Bottom bar of a basement window frame, 813 mm long outside, joined to an upright at each end. One stock section must serve all four sides. Heights are from the underside, depths from the room face.

- Lines 191 mm of wall.
- Two lock tongues at 171 mm either side of the middle sweep no lower than height 17, at depths 85 to 91, and pull toward the room at depth 85.
- Uprights: hinge tracks 22 mm wide, seated at height 27, centred at depth 112, on 4.2 mm screws.
- Bulb seal: base at depth 126, centred at height 43; its barbed foot, 1.6 mm wide at the neck, is at height 42.
- Insect screen: 8 mm thick, lower edge at height 41, room face at depth 141.6; it lifts 5 mm to come out.
- Rain driven at 140 Pa must drain outward from both sides of the seal.
- No painting, in damp mortar.
- 20,000 a year.

One section for four sides points to extruded PVC, mitred and welded, with 2 mm outer walls and mostly 1.5 mm webs. The bar is drawn as welded: each end is sawn 3 mm longer, 819 mm in all, and the extra melts off on the hot plate. The lock groove's floor is at 15 mm, at least 2 mm under the tongues' sweep. Its wall at depth 85 takes their pull, so no strike is needed. Where track screws land on the uprights, two walls are thickened to 4.3 mm.

The ledge outside the seal falls 1.5 mm in 15 mm. Behind it a 9 mm groove takes the screen, backed by a fin, with a 7 mm gutter underneath. Two slots of 25 x 7 mm drain the gutter through the fin.

Water inside the seal falls through two 6.8 mm holes at 340 mm from the middle into the lowest chamber. It leaves at 280 mm, through two webs and slots in the weather face. 140 Pa holds up 14 mm of water; the groove's rim at 26 mm is 18 mm above the outlet's lower edge, and an insect cover in the slot would cost 1 mm of that, so the drain has little in hand.

The model, in FreeCAD:

```python
"""Frame sill."""

import FreeCAD as App
import Part
from FreeCAD import Vector

WIDTH = 813
DEPTH = 191
WALL = 2
WEB = 1.5
SCREW_WALL = 15
SCREW_PAD = 4.3
RIB, RIBS_AT = 6, (0, 8, 69, 129, DEPTH - WALL)
FACE, REVEAL, STEP_AT, STEP_R = 19, 26, 29, 5
LOCK_AT, LOCK_FLOOR = 85, 15  # the groove that the cams lock into
LAND, LAND_AT = 27, 95  # the tracks' seat
LEAD_IN = 5  # the hinges pass clear of the reveal, then ride up a ramp onto their seat
STOP, STOP_AT = 46, 126  # the ledge that carries the seal
FALL = 1.5  # of the ledge, away from the seal
SCREEN_AT, SCREEN_GROOVE, SCREEN_FLOOR, FIN = 141, 9, 34, 52  # the fin backs the screen on all four sides
FIN_AT = SCREEN_AT + SCREEN_GROOVE
WEEP_X, WEEP_W, WEEP_H, DRAIN_X, DRAIN_D, DRAIN_DEPTH = 280, 25, 7, 340, 6.8, 4.5
OUTLET = RIB + WALL + WEEP_H / 2
WEEPS = ((SCREEN_FLOOR + WEEP_H / 2, FIN_AT + WALL), (OUTLET, DEPTH))  # through the fin, and through the weather face
SEAL_FOOT, KERF, KERF_DEPTH = 42, 1.6, 5
TRACK_AT = 112
TRACK_W = 22
TRACK_T = 0.91
HEM_R = 1
HEM_Z = TRACK_T + 2 * HEM_R


def patch(y0, y1, z0, z1):
    """A rectangle between its sides, as a bar of the sill's full length."""
    return Part.makeBox(WIDTH, y1 - y0, z1 - z0, Vector(-WIDTH / 2, y0, z0))


def corners(body, *points):
    """The lengthwise edges at these points of the section."""
    return [min(body.Edges, key=lambda edge: edge.CenterOfMass.distanceToPoint(Vector(0, *point)))
            for point in points]


def frame_profile():
    """The straight profile along X, with its heights along Y and its depths along Z."""
    shoulder = TRACK_AT + TRACK_W / 2  # the track is pushed home against it
    points = [(RIB, 0), (FACE, 0), (FACE, STEP_AT), (REVEAL, STEP_AT), (REVEAL, LOCK_AT), (LOCK_FLOOR, LOCK_AT), (LOCK_FLOOR, LAND_AT),
              (REVEAL, LAND_AT), (LAND, LAND_AT + LEAD_IN), (LAND, shoulder), (LAND + HEM_Z, shoulder), (LAND + HEM_Z, STOP_AT),
              (STOP, STOP_AT), (STOP - FALL, SCREEN_AT), (SCREEN_FLOOR, SCREEN_AT), (SCREEN_FLOOR, FIN_AT + WALL),
              (FACE, DEPTH), (RIB, DEPTH)]
    section = Part.Face(Part.makePolygon([Vector(-WIDTH / 2, y, z) for y, z in points + points[:1]]))
    outline = section.extrude(Vector(WIDTH, 0, 0))
    outline = outline.makeFillet(STEP_R, corners(outline, (REVEAL, STEP_AT)))

    webs = [*[(0, STOP, at, at + WEB) for at in (STEP_AT, (STEP_AT + LOCK_AT) / 2, LOCK_AT - WALL, FIN_AT)],
            (0, STOP, STOP_AT, STOP_AT + WALL),
            (SCREW_WALL, SCREW_WALL + WALL, LAND_AT, STOP_AT),  # the track's screws pass two walls, both thickened there
            *[(at, at + SCREW_PAD, TRACK_AT - 5, TRACK_AT + 5) for at in (SCREW_WALL, LAND - SCREW_PAD)],
            (LAND - WALL, STOP, shoulder, STOP_AT),
            (SEAL_FOOT - KERF - WEB, STOP, STOP_AT, STOP_AT + KERF_DEPTH + WEB)]  # round the seal's kerf
    chambers = section.makeOffset2D(-WALL, join=2).extrude(Vector(WIDTH, 0, 0))
    chambers = chambers.makeFillet(STEP_R - WALL, corners(chambers, (REVEAL - WALL, STEP_AT + WALL)))
    for web in webs:
        chambers = chambers.cut(patch(*web))

    profile = outline.cut(chambers.removeSplitter())
    ribs = [patch(0, RIB, at, at + WALL) for at in RIBS_AT]  # they key into the wall
    fin = patch(SCREEN_FLOOR, FIN, FIN_AT, FIN_AT + WALL)
    profile = profile.multiFuse(ribs + [fin]).removeSplitter()

    tips = [(0, at + side) for at in RIBS_AT for side in (0, WALL)]
    tips += [(FIN, FIN_AT), (FIN, FIN_AT + WALL)]
    profile = profile.makeFillet(0.6, corners(profile, *tips))
    profile = profile.makeFillet(1, corners(profile, (FACE, 0), (FACE, STEP_AT), (REVEAL, LOCK_AT), (REVEAL, LAND_AT), (FACE, DEPTH)))
    return (profile
            .cut(patch(SEAL_FOOT - KERF / 2, SEAL_FOOT + KERF / 2, STOP_AT, STOP_AT + WEB))
            .cut(patch(SEAL_FOOT - KERF, SEAL_FOOT + KERF, STOP_AT + WEB, STOP_AT + KERF_DEPTH)))


def weep(x, y, z):
    """A slot along X, one wall deep below z."""
    r = WEEP_H / 2
    left, right = x - WEEP_W / 2 + r, x + WEEP_W / 2 - r
    wire = Part.Wire([
        Part.LineSegment(Vector(left, y - r, z), Vector(right, y - r, z)).toShape(),
        Part.Arc(Vector(right, y - r, z), Vector(right + r, y, z), Vector(right, y + r, z)).toShape(),
        Part.LineSegment(Vector(right, y + r, z), Vector(left, y + r, z)).toShape(),
        Part.Arc(Vector(left, y + r, z), Vector(left - r, y, z), Vector(left, y - r, z)).toShape(),
    ])
    return Part.Face(wire).extrude(Vector(0, 0, -WALL))


# both ends mitred at 45 degrees
mitres = Part.Face(Part.makePolygon([
    Vector(-WIDTH / 2, 0, 0), Vector(WIDTH / 2, 0, 0), Vector(0, WIDTH / 2, 0), Vector(-WIDTH / 2, 0, 0),
])).extrude(Vector(0, 0, DEPTH))
sill = frame_profile().common(mitres)

# from the lock groove into the lowest chamber, and on through two webs to the weeps
for x in (-DRAIN_X, DRAIN_X):
    sill = sill.cut(Part.makeCylinder(DRAIN_D / 2, DRAIN_DEPTH,
                                      Vector(x, LOCK_FLOOR, (LOCK_AT + LAND_AT) / 2), Vector(0, -1, 0)))
for x in (-WEEP_X, WEEP_X):
    sill = sill.cut(Part.makeCylinder(DRAIN_D / 2, DEPTH - STOP_AT - WALL + DRAIN_DEPTH,
                                      Vector(x, OUTLET, DEPTH), Vector(0, 0, -1)))

for height, at in WEEPS:
    for x in (-WEEP_X, WEEP_X):
        sill = sill.cut(weep(x, height, at))

result = sill.removeSplitter()
Part.show(result)
```
